- Joins an upright post to a level tube that crosses above it, in the welded frame that carries a battery pack on a driverless vehicle.
- Post: square tube 60 x 60 x 4 mm with 8 mm outer corners, cut square, its top 612 mm above the floor.
- Tube above: 60 mm wide, flat underside at 620 mm. Its centre line passes 8 mm beside the post's middle, at 56.6 degrees in plan to one pair of the post's sides.
- Load: up to 2.9 kN down through each rear post, from pallet and pack.
- The frame is powder coated and used indoors.
- 400 a year.

Because the upper tube crosses at an angle and off the middle, one corner of the post sticks out about 17 mm beside it. Welded directly, that corner would be left open and the bead would have to jump across it. A flat plate closes the post and gives both tubes a full face to weld to.

The gap between them sets 8 mm, twice the post's wall, so the plate stays stiff where the post's rim isn't covered by the tube. I make it 60 mm square with 8 mm corners, flush with the post, so nothing protrudes.

S235 welds well to the tubes, and 2.9 kN is little for this section. Laser cutting gives the finished outline. There is a 14 mm hole in the middle.

CAD program (build123d, mm):

```python
"""Post cap; z = 0 is its underside, which lies on the post's top, 612 mm above the floor."""

from build123d import *

LEAD_IN = 0.8
TUBE, TUBE_WALL = 60, 4
POST_CAP_T = 8
CUT = Mode.SUBTRACT


def rims(part, *circles):
    """The round edges of a part at these (diameter, z)."""
    return part.edges().filter_by(GeomType.CIRCLE).filter_by(lambda e: any(abs(2 * e.radius - d) + abs(e.arc_center.Z - z) < 0.01 for d, z in circles))


width = TUBE
radius = 2 * TUBE_WALL
hole = 14
thickness = POST_CAP_T
mouth = None

with BuildPart() as plate:
    with BuildSketch():
        RectangleRounded(width, width, radius)
        Circle(hole / 2, mode=CUT)
    extrude(amount=thickness)
    if mouth is not None:
        chamfer(rims(plate, (hole, mouth)), LEAD_IN)

result = plate.part
```
